The last joint of a prosthetic thumb needs its tip: hard, visible, with a soft pad bonded on the gripping side. Take the joint's axis as origin, X to the tip, Y to the pad, Z along the axis. The thumb's body ends in a rounded lug, 3.2 mm in radius; with its bush flanges it is 8.0 mm wide. A 2.5 mm hardened dowel, 0.01 mm over size, turns in those bushes and must be held by the tip. A flat link lies at Z −6.45 to −7.45 and curls the tip through a 2 mm dowel, also held by the tip, at 6.3 mm from the axis and 55° from X toward Y. It pulls with up to 160 N. The pad takes 40 N at X 20. An M2 × 3 pan-head screw, 4 mm across its head, goes into the back at X 10. Keep it within 35 mm of the axis. 200 a year, and it gets rained on.

The tip must straddle the lug and hold two dowels, so it is a fork. The slot is 8.1 mm wide, 0.1 mm more than lug and flanges. The cheeks are 2.3 mm thick and end at Z ±6.35, which leaves 0.1 mm to the link.

The joint hole is 2.49 mm, a press fit for the dowel. Both cheeks run on to the crank's hole, so the link's 160 N goes into the full fork and not into a thin arm.

Beyond the fork the body is rounded, 15.6 mm at its widest, and ends 30 mm from the axis. A sloping face takes the pad. Such a shape suits investment casting in A356, with slot, holes and the cheek's face toward the link machined afterwards and the rest of the outside polished. As cast, that face could be out by its whole 0.1 mm gap, so the casting needs 0.5 mm more there, to be milled off. The back has a shallow 5 mm recess with an M2 thread.

CAD program (CadQuery, mm):

```python
"""Thumb tip. Forked over the lug of the thumb's body. X runs to the tip, Y to the pad."""

import math
import cadquery as cq

SEAT = 0.01  # the seat of a pivot pin is so much under size, and a p6 dowel so much over
PITCH = {2: 0.4, 2.5: 0.45, 3: 0.5}
JOINT_D = 2.5
PIN_D = 2
HOUSING_HALF = 6.35
EYE_R = 2.2
HUB_R = 3.6
THUMB_CRANK = 6.3
THUMB_CRANK_ANGLE = 55
TIP_ROWS = [(6.2, -4, 10, -7.2, 7.2, 2.9), (11, -3.6, 12.4, -7.8, 7.8, 2.4), (17.5, -2.8, 11, -7.3, 7.3, 2.3), (25, -2.6, 5, -5.5, 5.5, 2.2)]
TIP_DOME, TIP_PAD, TIP_SLOT, TIP_SLOT_END = 5, ((9.5, 3.1), (32, -0.3)), 8.1, 5.5
TIP_SCREW = (10, -3.2)


def tapped(d, plane, depth):
    """A blind thread against the plane's normal, and the tap drill's run-out under it."""
    thread = plane.circle(d / 2).extrude(-depth)
    return thread.union(plane.circle((d - PITCH[d]) / 2).extrude(-depth - 2 * PITCH[d]))


def belt(*discs):
    """A line drawn counterclockwise round discs (x, y, radius). No radius is a sharp corner."""
    spans = []
    for (x, y, r), (u, v, s) in zip(discs, discs[1:] + discs[:1]):
        way = math.atan2(v - y, u - x) + math.asin((r - s) / math.hypot(u - x, v - y))
        nx, ny = math.sin(way), -math.cos(way)
        spans.append(((x + r * nx, y + r * ny), (u + s * nx, v + s * ny)))
    line = cq.Workplane("XY").moveTo(*spans[0][0])
    for (_, end), (after, _) in zip(spans, spans[1:] + spans[:1]):
        line = line.lineTo(*end)
        if math.dist(end, after) > 1e-6:
            line = line.tangentArcPoint(after, relative=False)
    return line.close()


def polar(r, angle):
    return r * math.cos(math.radians(angle)), r * math.sin(math.radians(angle))


def section(x, y0, y1, z0, z1, n):
    """A closed outline across X: a superellipse of fullness n."""
    points = []
    for k in range(24):
        c, s = polar(1, 15 * k + 195)
        r = (abs(c) ** n + abs(s) ** n) ** (-1 / n)
        points.append(cq.Vector(x, (y0 + y1 + (y1 - y0) * r * c) / 2, (z0 + z1 + (z1 - z0) * r * s) / 2))
    return cq.Wire.assembleEdges([cq.Edge.makeSpline(points, periodic=True, parameters=list(range(25)))])


def evenly(rows, count):
    """Rows at even steps, on curves through the given ones that never overshoot them."""
    steps = [math.hypot(b[0] - a[0], max(abs(v - u) for u, v in zip(a[1:5], b[1:5]))) for a, b in zip(rows, rows[1:])]
    rates = [[(v - u) / h for u, v in zip(a, b)] for a, b, h in zip(rows, rows[1:], steps)]
    slopes = [rates[0], *([2 * p * q / (p + q) if p * q > 0 else 0 for p, q in zip(a, b)] for a, b in zip(rates, rates[1:])), rates[-1]]
    for i in range(count):
        s, k = i * sum(steps) / (count - 1), 0
        while k < len(steps) - 1 and s > steps[k]:
            s, k = s - steps[k], k + 1
        t, h = s / steps[k], steps[k]
        yield [(1 + 2 * t) * (1 - t) ** 2 * a + t * (1 - t) ** 2 * h * p + t * t * (3 - 2 * t) * b + t * t * (t - 1) * h * q
               for a, b, p, q in zip(rows[k], rows[k + 1], slopes[k], slopes[k + 1])]


def body(rows, dome, count):
    """A smooth solid through the rows; a dome of that depth closes it beyond the last."""
    rows = list(rows)
    x, y0, y1, z0, z1, fullness = rows[-1]
    for angle in range(12, 85, 12):
        wide, high = polar(1, angle)
        dy, dz = (y1 - y0) * (1 - wide) / 2, (z1 - z0) * (1 - wide) / 2
        rows.append((x + dome * high, y0 + dy, y1 - dy, z0 + dz, z1 - dz, fullness))
    return cq.Workplane(obj=cq.Solid.makeLoft([section(*r) for r in evenly(rows, count)]))


def pad_room(seat):
    """What a pad takes of a tip: all that lies beyond its seat in Y."""
    (x0, y0), (x1, y1) = seat
    outline = [(x0, y0), (x1, y1), (x1, y1 + 20), (x0 - 3, y0 + 20)]
    return cq.Workplane("XY").polyline(outline).close().extrude(20, both=True)


def tip_casting():
    crank = polar(THUMB_CRANK, THUMB_CRANK_ANGLE)
    root = TIP_ROWS[0][0] + 2
    hub = belt((0, 0, HUB_R), (root, -2, 0), (root, crank[1] + EYE_R, 0), (*crank, EYE_R))
    return (
        body(TIP_ROWS, TIP_DOME, 30)
        .union(hub.extrude(HOUSING_HALF, both=True))
        .cut(pad_room(TIP_PAD))
    )


slot = (
    cq.Workplane("XY")
    .box(TIP_SLOT_END + 2 * HUB_R, 6 * HUB_R, TIP_SLOT, centered=(False, False, True))
    .translate((-2 * HUB_R, -2 * HUB_R, 0))
)
joint = cq.Workplane("XY").circle((JOINT_D - SEAT) / 2).extrude(2 * HOUSING_HALF, both=True)
pin = (
    cq.Workplane("XY")
    .moveTo(*polar(THUMB_CRANK, THUMB_CRANK_ANGLE))
    .circle(PIN_D / 2)
    .extrude(2 * HOUSING_HALF, both=True)
)
screw = cq.Workplane("XZ", origin=(*TIP_SCREW, 0))

tip = (
    tip_casting()
    .cut(slot)
    .cut(joint)
    .cut(pin)
    .cut(screw.circle(5 / 2).extrude(2))
    .cut(tapped(2, screw, 3.8))
)

result = tip
```
